A bus duct joint is a stack clamped by one bolt. This is its outer plate on the earth side: it passes earth current from one section's conductor to the next and spreads the clamp.

Origin: the bolt's axis, on the inner face; x along the duct.

- Inside lies an insulator, 92 x 68, with a collar of 20.2 diameter that stands out 6.1. Above and below the plate it has ledges, 2 high and 54.5 apart, that keep the plate from turning.
- Outside, at z 16.5, a 40 x 3 copper conductor arrives from one side and a 68 x 3 aluminium one from the other. Both are notched 21 round the bolt and end 1 mm before the axis; below its notch the aluminium one ends 4 mm before it. The second is slid in on site, end first, between this plate and the nut.
- An insulating tube of 16 diameter runs through. A ring on its end, 20 in diameter and 3.5 long, must lie below the outer face.
- The nut's seat is about 44 x 28. The clamp is 31 to 41 kN.

The section must exceed the aluminium conductor's 204 mm². Indoors; 2,000 a year.

The plate carries current and clamp together, so it is solid conductor aluminium, 6101-T6, tinned for its contacts. Its thickness is the given 16.5. I make it 80 long, within the insulator, so each conductor laps it by up to 39 mm, lead-in included; below its notch the aluminium one laps it by 36. The height is 54, which leaves 0.25 to each ledge.

Both ends have a lead-in on the outer side, 4 long and 2 deep, so the next conductor slides on without catching. Those bevels run the full height. An extruded bar can carry them in its section, and the plate is then simply sawn off.

The bore is 16.5 for the tube. Both faces are opened out to 20.5, 6.5 deep: one side takes the 6.1 collar, the other hides the ring. One drill does both in a jig. Across the bore about 560 mm² remains, well over twice the conductor's section.

CAD program (build123d, mm):

```python
"""Earth splice. The pack's right outer plate; it bridges the earth link and the next section's earth bar."""

from math import radians, tan
from build123d import *

SHEET = 1.5
WEB_X = 56  # inner face of the rails' webs
BAR_T = 6
PITCH = 16
BEVEL_L, BEVEL_T = 4, 2
SPLICE_L = 80
SPLICE_H = 54
SPLICE_T = 3.5
PLATE_BORE = 20.5
BARRIER_T = PITCH - BAR_T - 2 * SPLICE_T
BARRIER_XS = [(k - 2) * PITCH for k in range(5)]
PACK_X = BARRIER_XS[-1] + BARRIER_T / 2
EARTH_SPLICE_R, EARTH_SPLICE_BORE = 1, 16.5
RECESS_L, DRILL_POINT = 6.5, 118  # in both faces of the earth splice, for a collar and for the tube's ring
EARTH_T = 3
EARTH_X = WEB_X - SHEET - EARTH_T
JOGGLE = 1.5
EARTH_SPLICE_T = EARTH_X - JOGGLE - PACK_X


def earth_splice_corners():
    """Its section, with a lead-in at each end."""
    half, top = SPLICE_L / 2, EARTH_SPLICE_T
    right = [(half, 0), (half, top - BEVEL_T), (half - BEVEL_L, top)]
    return right + [(-x, z) for x, z in reversed(right)]


with BuildPart() as plate:
    with BuildSketch(Plane.XZ) as section:
        Polygon(*earth_splice_corners(), align=None)
        fillet(section.vertices(), EARTH_SPLICE_R)
    extrude(amount=SPLICE_H / 2, both=True)
    Hole(EARTH_SPLICE_BORE / 2)
    point = PLATE_BORE / 2 / tan(radians(DRILL_POINT / 2))
    with BuildSketch(Plane.XZ):
        Polygon((0, 0), (PLATE_BORE / 2, 0), (PLATE_BORE / 2, RECESS_L), (0, RECESS_L + point), align=None)
        mirror(about=Plane.XZ.offset(-EARTH_SPLICE_T / 2))
    revolve(axis=Axis.Z, mode=Mode.SUBTRACT)

result = plate.part
```
